A floating heat sink has to be pressed on a pluggable module with 5 to 15 N, and it must come off from above. Design what presses it; 300,000 a year, -40 to +85 °C.

In mm: x from the cage's front edge, y from the middle, z from the roof's top. Two roof hooks, 2.5 wide at y ±6.5, open forward from x 14.6 to 13.05, undersides at z 0.4. The rear wall's outer face is x 61.2; a notch 3.6 wide in it has its upper edge at z -5.8.

The sink offers seats at z 1.3 round y ±3.9, near both ends, and grooves at y ±4.9 to ±7.4 with floors at z 1.4. It rises 0.3 in use and must stop at 0.55.

A light pipe lies above, underside z 3.4. It needs a pivot for a 1 mm peg at x 12.1, z 4, and rests for two prongs at y ±4.1, x 62.4 rearward, undersides z -1.5.

The room between sink and light pipe calls for a flat frame with its springs cut from the same sheet. It is 0.3 mm stainless 420. Bends of 0.45 mm inside are too tight for hard strip, so it is stamped soft, hardened to 48 HRC and passivated.

Four arms, 5.5 mm long and tapered from 1.4 to 1.1 mm, reach inward from the cross bars to the sink's seats. They are bent further than they sit, to press with about 7 N, an estimate to be tested. The rails between the bars lie in the sink's grooves, 0.55 mm above their floors, and so form its upper stop. Upturned lips stiffen them and end 0.35 mm under the light pipe.

In front a foot slides under the two roof hooks. Behind, a leg runs down the rear wall, and its raised catch snaps under the notch's edge. An upright eye with a 1.1 mm hole takes the peg. Two ears behind, open upward, carry the prongs.

The part in CadQuery (millimetres):

```python
"""Clip, drawn as it sits, with its arms sprung. x and y are the brief's; z = 0 lies 11.8 below the roof's top (TOP)."""

from math import cos, radians, sin, sqrt
import cadquery as cq

MODULE_H = 8.5
T = 0.25  # the cage's sheet, phosphor bronze
PLAY = 0.1
PORT_H = 8.8
LENGTH = 61.2
FLOOR = 2.75
ROOF = FLOOR + PORT_H
TOP = ROOF + T
REAR_FOOT = 4.2
LUG_RISE = 25
BASE_Z = TOP + 1.3
GROOVE_Z = TOP + 1.4
BOSS_H = 0.85
RIDE = round(MODULE_H + BOSS_H - T - PORT_H, 2)  # what a module raises the sink by
LIFT = RIDE + 0.25  # the clip's rails stop it here
CLIP_T = 0.3
CLIP_R = 1.5 * CLIP_T  # too tight for hard strip: formed soft, then hardened to 48 HRC
CLIP_X, CLIP_Z, CLIP_W = 12.4, GROOVE_Z + LIFT + CLIP_T / 2, 17.4
FRAME_X, FRAME_W = (15.9, 58.7), 11.1
RAIL_X, RAIL_Y, RAIL_TOP, RELIEF = (14.9, 59.4), 7.05, 14.85, 0.5  # the lips run on past the arms' roots
ARM_Y, ARM_L, ARM_W = 3.9, 5.5, (1.4, 1.1)
HOOK_X, HOOK_Y, HOOK_W, HOOK_H = (13.05, 14.6), 6.5, 2.5, 0.65  # tip and root of two hooks in the roof
FOOT_L, FOOT_Z, PAD_Y = 1.4, TOP + HOOK_H - T - CLIP_T / 2, (2, HOOK_Y - HOOK_W / 2 - 0.15)  # foot under them, with pads between them
SNAP_W, SNAP_L, SNAP_TOP = 3, 1.2, 6  # catch in a notch of the rear wall
BROW_W, BROW_Z = 13.6, 12.9  # where the rear leg narrows
EAR_END, EAR_H = 63.7, 3.2  # seats for the light pipe's prongs, open upward
LOOP_X, LOOP_W = 12.1, 1.85  # eye for its peg
TIE_Z = 10.3
TIE_H = 1.2
PRONG_X = 62.4
PEG_D = 1
PEG_Z = 15.8


def block(x0, x1, y0, y1, z0, z1):
    """A box between its sides."""
    return cq.Workplane().box(x1 - x0, y1 - y0, z1 - z0, centered=False).translate((x0, y0, z0))


def mirrored(*half):
    """The closed outline from the corners of its half at +v."""
    corners = [*((u, -v) for u, v in half), *reversed(half)]
    return [*corners, corners[0]]


def strip(plane, width, *path, t=CLIP_T, r=CLIP_R):
    """Bent sheet, centred on the plane, along a middle line of corners (u, v) or (u, v, inner radius); r = 0 is sharp."""
    outline = cq.Workplane(plane)
    # Out along the left side, back along the other
    for back, line in enumerate((path, path[::-1])):
        points = [cq.Vector(*p[:2]) for p in line]
        ways = [(b - a).normalized() for a, b in zip(points, points[1:])]
        left = [cq.Vector(-way.y, way.x) * (t / 2) for way in ways]
        first, last = points[0] + left[0], points[-1] + left[-1]
        outline = (outline.lineTo if back else outline.moveTo)(first.x, first.y)
        for i in range(1, len(ways)):
            inner, cosine = (*line[i], r)[2], ways[i - 1].dot(ways[i])
            if inner:
                reach = (inner + t / 2) * sqrt((1 - cosine) / (1 + cosine))
                start = points[i] + left[i - 1] - ways[i - 1] * reach
                end = points[i] + left[i] + ways[i] * reach
                outline = outline.lineTo(start.x, start.y).tangentArcPoint((end.x, end.y), relative=False)
            else:
                corner = points[i] + (left[i - 1] + left[i]) * (1 / (1 + cosine))
                outline = outline.lineTo(corner.x, corner.y)
        outline = outline.lineTo(last.x, last.y)
    return outline.close().extrude(width / 2, both=True)


t = CLIP_T
front, rear, (x0, x1), (start, end) = CLIP_X + t / 2, LENGTH + t / 2, FRAME_X, RAIL_X
rail, leg, root = RAIL_Y - t / 2 - CLIP_R, ARM_Y - t / 2 - CLIP_R, ARM_Y + ARM_W[0] / 2

# Frame with its foot in front and its leg behind; round reliefs end the lips and the arms
blank = (
    cq.Sketch()
    .polygon(mirrored((CLIP_X, CLIP_W / 2), (start - RELIEF, CLIP_W / 2), (start - RELIEF, rail), (end + RELIEF, rail),
                      (end + RELIEF, BROW_W / 2), (rear + t, BROW_W / 2)))
    .push([(x, y) for x in (start - RELIEF / 2, end + RELIEF / 2) for y in (-rail, rail)])
    .circle(RELIEF / 2, mode="s")
    .reset()
    .polygon(mirrored((x0, root + RELIEF), (x0 + 1, FRAME_W / 2), (x1 - 1, FRAME_W / 2), (x1, root + RELIEF)), mode="s")
    .push([(x, y) for x in (x0, x1) for y in (-root - RELIEF / 2, root + RELIEF / 2)])
    .circle(RELIEF / 2, mode="s")
    .reset()
    .push([(CLIP_X + FOOT_L / 2, 0)])
    .rect(FOOT_L, LOOP_W + 2 * RELIEF, mode="s")
    .reset()
)
clip = strip("XZ", CLIP_W, (HOOK_X[1], FOOT_Z), (front, FOOT_Z), (front, CLIP_Z), (rear, CLIP_Z), (rear, BROW_Z))
clip = clip.intersect(cq.Workplane().placeSketch(blank).extrude(RAIL_TOP))
for y0, y1 in ((-CLIP_W, -PAD_Y[1]), (-PAD_Y[0], PAD_Y[0]), (PAD_Y[1], CLIP_W)):
    clip = clip.cut(block(CLIP_X + FOOT_L, x0, y0, y1, FOOT_Z - t, FOOT_Z + t))
clip = clip.union(block(LENGTH, LENGTH + t, -leg, leg, REAR_FOOT + 0.05, BROW_Z))

# The catch: a tab that leans out of the upright leg and ends at SNAP_TOP, the notch's upper edge
rise = radians(LUG_RISE)
tab_root = (rear, 0, SNAP_TOP - SNAP_L * cos(rise) - t / 2 * sin(rise))
tab_plane = cq.Plane(origin=tab_root, xDir=(0, 0, 1), normal=(0, -1, 0))
clip = clip.cut(strip(tab_plane, SNAP_W + 0.02, (0, 0), (SNAP_L, 0)))
clip = clip.union(strip(tab_plane, SNAP_W, (-t, 0), (0, 0), (SNAP_L * cos(rise), SNAP_L * sin(rise)), r=0))

# Stiffening lips on the rails
rail_plane = cq.Plane(origin=((start + end) / 2, 0, 0), xDir=(0, 1, 0), normal=(1, 0, 0))
for s in (-1, 1):
    clip = clip.union(strip(rail_plane, end - start, (s * (rail - t), CLIP_Z), (s * RAIL_Y, CLIP_Z), (s * RAIL_Y, RAIL_TOP)))

# Four tapered arms that press the sink down
arm = strip("XZ", ARM_W[0], (0, CLIP_Z), (0.4, CLIP_Z, 1), (ARM_L, BASE_Z + t / 2 - 0.015, 0.5), (ARM_L + 0.5, BASE_Z + t))
arm = arm.intersect(
    cq.Workplane().polyline(mirrored((0, ARM_W[0] / 2), (ARM_L + 1, ARM_W[1] / 2))).close().extrude(RAIL_TOP)
)
for y in (-ARM_Y, ARM_Y):
    clip = clip.union(arm.translate((x0, y, 0)))
    clip = clip.union(arm.rotate((0, 0, 0), (0, 0, 1), 180).translate((x1, y, 0)))

# Loop for the light pipe's peg
eye = (
    cq.Workplane("YZ")
    .moveTo(-LOOP_W / 2, PEG_Z - 4)
    .lineTo(-LOOP_W / 2, PEG_Z)
    .threePointArc((0, PEG_Z + LOOP_W / 2), (LOOP_W / 2, PEG_Z))
    .lineTo(LOOP_W / 2, PEG_Z - 4)
    .close()
    .moveTo(0, PEG_Z)
    .circle(PEG_D / 2 + 0.05)
    .extrude(x0)
)
loop = strip("XZ", LOOP_W, (CLIP_X + FOOT_L, CLIP_Z), (LOOP_X, CLIP_Z), (LOOP_X, PEG_Z + LOOP_W))
clip = clip.union(loop.intersect(eye))

# Ears on which its prongs rest
ear_plane = cq.Plane(origin=(0, 0, TIE_Z + TIE_H / 2), xDir=(1, 0, 0), normal=(0, 0, 1))
clip = clip.union(strip(ear_plane, EAR_H, (EAR_END, -ARM_Y), (rear, -ARM_Y), (rear, ARM_Y), (EAR_END, ARM_Y)))
clip = clip.cut(block(PRONG_X - PLAY, EAR_END, -CLIP_W, CLIP_W, TIE_Z, BROW_Z))

result = clip
```
